In an air valve, this moving piece opens a seat when pilot air arrives above it and shuts again when that air is vented. Supply air must do the closing; there is no spring. Heights in mm, upward from the seat.
- Sleeve: throat 4.2 up to 6.4; stem bore 6.0 from there to 9.4; vented room 6.5 wide, 9.9 to 13.3; piston bore 8.0 from a step at 13.3 to 17.0; a rib above it at 17.5
- Supply air, 0.5 to 0.7 MPa, enters the throat from the side
- Below the seat: room 6.5 across and 4 deep
- Carries a rubber seat ring, bore 2.1, outside 5.4, from -1.55 to 0.35, and O-rings 6 x 1 and 4 x 1 with up to 5 N of drag
- Enters the sleeve from above; the seat ring is fitted afterwards
- Opens at least 5 mm²
- 60,000 a year, dry air

Three diameters make the forces. At 0.5 MPa the 6 mm stem over a seat of about 4.5 mm gives 12.4 mm² x 0.5 = 6 N to stay shut, just above the drag. With the outlet full, the 8 mm piston less the stem still holds the valve open with 11 N.

The piece is turned from brass bar, which cuts cleanly and runs well in dry air. Piston and stem are 0.06 mm under their bores. Their ring grooves squeeze the O-rings by an eighth, to limit drag.

The piston's underside lies at 14.5, so it lands on the step after 1.2 mm, with 0.1 mm left under the stem. That opens about 7 mm².

The head is 4.1 mm across, so that it passes the throat. Between it and a 3.7 mm flange, a groove 1.8 mm wide grips the 1.9 mm seat ring and keeps the air stream from pulling it out.

CAD program (build123d, mm):

```python
"""Poppet. Pilot air on the piston opens it, supply air under the stem shuts it, and the room between is vented; heights count from the seat"""

from build123d import *

THICK = 16
RING_GROOVE = 1.3
SLIDING_GLAND = 1.75
SLEEVE_H = 17.5
PISTON_D, STEM_D, THROAT_D, WAIST_D, POPPET_STROKE = 8, 6, 4.2, 2.2, 1.2
STEM_H = 6.4
STEP_H = 13.3
PISTON_RING_Z = 15.85
STEM_RING_Z = 8.8
SEAT_GROOVE = (-1.5, 0.3)
CUT = Mode.SUBTRACT


def span(size, middle=0):
    return middle - size / 2, middle + size / 2


def turn(corners, mode=Mode.ADD):
    """Revolves (diameter, height) corners about z."""
    with BuildSketch(Plane.XZ) as section:
        Polygon(*[(d / 2, z) for d, z in corners], align=None)
    revolve(section.sketch, Axis.Z, mode=mode)


def groove(at, root, width=RING_GROOVE):
    low, high = span(width, at)
    turn([(root, low), (THICK, low), (THICK, high), (root, high)], CUT)


piston, stem, head, (low, high) = PISTON_D - 0.06, STEM_D - 0.06, THROAT_D - 0.1, SEAT_GROOVE
neck, under, top = STEM_H + POPPET_STROKE + 0.1, STEP_H + POPPET_STROKE, SLEEVE_H - 0.3
with BuildPart() as poppet:
    turn([(0, low - 0.9), (head - 0.8, low - 0.9), (head, low - 0.4), (head, low), (WAIST_D, low), (WAIST_D, high), (head - 0.4, high),
          (head - 0.4, high + 0.5), (WAIST_D, high + 0.5), (WAIST_D, neck), (stem, neck), (stem, under), (piston, under),
          (piston, top - 0.2), (piston - 0.4, top), (0, top)])
    groove(PISTON_RING_Z, PISTON_D - SLIDING_GLAND)
    groove(STEM_RING_Z, STEM_D - SLIDING_GLAND)

result = poppet.part
```
